Please design the outer half of a toy robot's left upper arm. Origin: the shoulder pivot, with y up the arm and the seam at z = 0; this half lies on the +z side.

The shoulder's stem comes down from above, 6.4 mm thick fore and aft, and reaching 4 mm from the seam. It ends in a foot that reaches 6 mm from the seam, between y = -16.45 and -18.05. Hold that foot firmly.

The elbow axis runs along z at y = -34. The forearm's two cheeks sit outside your elbow, 4.5 mm from the seam on this side. They are 15 mm across and carry a 6.45 mm pivot. The forearm folds forwards by 90°, and its own sleeve is cut back by 48° at the front.

Loads are light: about 26 mN·m at the shoulder with a prop in the hand. An inner half closes the arm. White, 200,000 a year.

The sleeve is a shell that traps one part at the top and forms a hinge at the bottom. ABS, injection moulded, 1.5 mm thick, opening square to the seam.

At the top, the end wall's inside lies at y = -16.3 and a cross rib starts at -18.2. The stem's 1.6 mm foot sits between them with 0.15 mm on each side at the seam and less further in, so it needs no fastener. The notch for the stem is 6.5 mm wide.

At the elbow the sleeve narrows to a round tongue 14.2 mm across, with its face 4.5 mm from the seam, where the forearm's cheek rubs. Its 6.6 mm bore gives the 6.45 mm pivot 0.15 mm. The sleeve's front is cut back by 42°, which with the forearm's 48° makes the full 90° fold.

One 2 mm screw from the inner side holds the halves. It bites in a 4.2 mm boss here, whose 0.8 mm spigot enters the inner half and keeps the halves from sliding on each other. The spigot is round, so it's the stem in its notch and the forearm's pivot in the elbow bores that keep them from turning about it.

The part in CadQuery (millimetres):

```python
"""Left upper arm outer."""

from math import cos, hypot, pi, radians, sin, tan
import cadquery as cq

THIN = 1.5
DRAFT, RIB_DRAFT, LEAST, LEAN = 1.2, 0.7, 0.6, 2  # degrees on outer walls, on ribs and bosses, in seats, and of a sculpted skin at its seam
PLAY = 0.2
PILOT = 1.6
BOSS, SPIGOT = 4.2, 0.8  # a boss enters the floor of the screw well opposite
FAR = 40  # beyond every skin
STEM_W = 8
STEM_T = 6.4
PIVOT = 6.4
UPPER_ARM = 34
SLEEVE_TOP = -14.8
ELBOW_R = 7.5
ELBOW_TONGUE = 4.5
SLEEVE_CUT = 42
SLEEVE = [(-36, 9.4, 7.3, 3), (-28, 10, 8, 3.2), (-23, 10.8, 9.1, 3.4), (-17, 10.9, 9.4, 3.4), (SLEEVE_TOP, 10.5, 9, 3.4)]
SLEEVE_SCREW = (0, -22.4, 6.5)


def slope(angle):
    return tan(radians(angle))


def prism(x, y, wide, high, z0, z1, draft=-RIB_DRAFT):
    """A rectangle extruded from z0 to z1; it narrows on the way by draft, or widens if that is negative."""
    inset = abs(z1 - z0) * slope(draft)
    return (
        cq.Workplane("XY", origin=(x, y, z0))
        .rect(wide, high)
        .workplane(offset=z1 - z0)
        .rect(wide - 2 * inset, high - 2 * inset)
        .loft(ruled=True)
    )


def post(at, z0, z1, d, draft=RIB_DRAFT):
    """A round post of diameter d at z0, with draft as for prism."""
    high = abs(z1 - z0)
    return cq.Solid.makeCone(
        d / 2, d / 2 - high * slope(draft), high,
        cq.Vector(at[0], at[1], z0), cq.Vector(0, 0, 1 if z1 > z0 else -1),
    )


def tie(at, way, long, tip=0):
    """A web from a boss to the wall close by, so that no slit is left between them."""
    return prism(at[0], at[1] + way * long / 2, BOSS - 1, long, tip, FAR)


def span(marks, s):
    """The index of the last of the rising marks that s has reached."""
    return sum(m <= s for m in marks) - 1


def lengths(rows):
    """The distance from each row to the next."""
    return [hypot(b[0] - a[0], max(abs(v - u) for u, v in zip(a[1:3], b[1:3]))) for a, b in zip(rows, rows[1:])]


def running(steps):
    """The distance covered before each step and after the last."""
    run = [0]
    for step in steps:
        run.append(run[-1] + step)
    return run


def faired(rows, count=160):
    """Many rows on curves that pass through the given ones without overshoot."""
    steps = lengths(rows)
    rates = [[(v - u) / h for u, v in zip(a, b)] for a, b, h in zip(rows, rows[1:], steps)]
    slopes = [rates[0], *([2 * p * q / (p + q) if p * q > 0 else 0 for p, q in zip(a, b)] for a, b in zip(rates, rates[1:])), rates[-1]]
    run, out = running(steps), []
    for i in range(count + 1):
        s = run[-1] * i / count
        k = min(span(run, s), len(steps) - 1)
        t, h = (s - run[k]) / steps[k], steps[k]
        out.append([
            (1 + 2 * t) * (1 - t) ** 2 * a + t * (1 - t) ** 2 * h * p + t * t * (3 - 2 * t) * b + t * t * (t - 1) * h * q
            for a, b, p, q in zip(rows[k], rows[k + 1], slopes[k], slopes[k + 1])
        ])
    return out


def stations(rows, inset, count):
    """Evenly spaced sections of the surface that lies inset below the skin."""
    fine = faired(rows)
    places = [r[0] for r in fine]

    def row_at(v):
        k = min(max(span(places, v), 0), len(fine) - 2)
        t = min(max((v - places[k]) / (places[k + 1] - places[k]), 0), 1)
        return [a + (b - a) * t for a, b in zip(fine[k], fine[k + 1])]

    def sunk(v):
        ball = [(row_at(v + inset * sin(t * pi / 40)), inset * cos(t * pi / 40)) for t in range(-20, 21)]
        return [v, *(min(r[i] - rise for r, rise in ball) for i in (1, 2)), row_at(v)[3]]

    first, last = places[0] + inset, places[-1] - inset
    fine_in = [sunk(first + (last - first) * k / 200) for k in range(201)]
    fine_in = [r for r in fine_in if 2 * min(r[1], r[2]) > 1.5]
    run = running(lengths(fine_in))
    out = []
    for i in range(count):
        s = run[-1] * i / (count - 1)
        k = min(span(run, s), len(run) - 2)
        out.append(sunk(fine_in[k][0] + (fine_in[k + 1][0] - fine_in[k][0]) * (s - run[k]) / (run[k + 1] - run[k])))
    return out


def arch(p):
    """The uniform cubic B-spline with nine poles p, as a spline through its knots."""
    knots = [
        p[0],
        p[1] * (1 / 4) + p[2] * (7 / 12) + p[3] * (1 / 6),
        *((p[k - 1] + p[k] * 4 + p[k + 1]) * (1 / 6) for k in (3, 4, 5)),
        p[5] * (1 / 6) + p[6] * (7 / 12) + p[7] * (1 / 4),
        p[8],
    ]
    ends = [(p[1] - p[0]) * 3, (p[8] - p[7]) * 3]
    return cq.Edge.makeSpline(knots, tangents=ends, parameters=[float(k) for k in range(7)], scale=False)


def hull(rows, inset=0, count=16):
    """A sculpted half lofted through rows (place, half width, height above the seam, fullness).
    With inset it is the surface that far under the skin, and reaches a little past the seam."""
    wires, past = [], 0.3 if inset else 0
    for k, (v, half, high, full) in enumerate(stations(rows, inset, count)):
        boxy, tilt = (2 ** (-1 / full) - 0.707) / 0.184, slope(DRAFT) * (1 - 2 * k / (count - 1))
        quarter = [(1, 0), (1, 0.19 + 0.25 * boxy), (0.85 + 0.14 * boxy, 0.6 + 0.33 * boxy), (0.42 + 0.18 * boxy, 0.97 + 0.03 * min(2 * boxy, 1))]
        poles = []
        for a, b in [(-a, b) for a, b in quarter] + [(0, 1)] + quarter[::-1]:
            z = b * high or -past
            poles.append(cq.Vector(a * (half - z * slope(LEAN)), v + z * tilt, z))
        wires.append(cq.Wire.assembleEdges([arch(poles), cq.Edge.makeLine(poles[-1], poles[0])]))
    return cq.Workplane(obj=cq.Solid.makeLoft(wires))


def elbow_wedge(inset):
    """What a sleeve keeps beside the elbow: its front is cut back by SLEEVE_CUT, its back meets the other sleeve when the arm is straight."""
    cut = radians(SLEEVE_CUT)
    return [(inset * tan(cut / 2), inset), (20, inset), (20, 40), (-20, 40), (-20, (inset + 20 * sin(cut)) / cos(cut))]


def upper_arm_skin(inset=0):
    elbow, past = (0, -UPPER_ARM), -0.3 if inset else 0
    wedge = (
        cq.Workplane("XY", origin=(0, -UPPER_ARM, -1))
        .polyline(elbow_wedge(inset)).close()
        .workplane(offset=13)
        .polyline(elbow_wedge(inset + 13 * slope(DRAFT))).close()
        .loft(ruled=True)
    )
    return (
        hull(SLEEVE, inset, count=8)
        .intersect(wedge)
        .cut(cq.Workplane(obj=post(elbow, ELBOW_TONGUE - inset, FAR, 2 * (ELBOW_R + 0.3 + inset), -DRAFT)))
        .union(cq.Workplane(obj=post(elbow, past, ELBOW_TONGUE - inset, 2 * (ELBOW_R - 0.4 - inset), DRAFT)))
    )


room = (
    upper_arm_skin(THIN)
    .cut(cq.Workplane(obj=post(SLEEVE_SCREW, 0, FAR, BOSS, -RIB_DRAFT)))
    .cut(prism(0, SLEEVE_TOP - THIN - 2.5, 10, 1.2, 0, FAR))
    .cut(tie(SLEEVE_SCREW, 1, 3.5))
    .cut(tie(SLEEVE_SCREW, -1, 3.2, tip=ELBOW_TONGUE - THIN - 0.1))
)

spigot = cq.Workplane(obj=post(SLEEVE_SCREW, 0, -SPIGOT, BOSS, 5))
# The cored hole of a tapping screw
pilot = cq.Workplane(obj=post(SLEEVE_SCREW, -1, SLEEVE_SCREW[2], PILOT + 0.08, LEAST))
stem = prism(0, SLEEVE_TOP - 0.5, STEM_T + 0.1, 4, STEM_W / 2 + 0.05, -1)
pivot = cq.Workplane("XY", origin=(0, -UPPER_ARM, -FAR)).circle((PIVOT + PLAY) / 2).extrude(2 * FAR)

result = upper_arm_skin().cut(room).union(spigot).cut(pilot).cut(stem).cut(pivot)
```
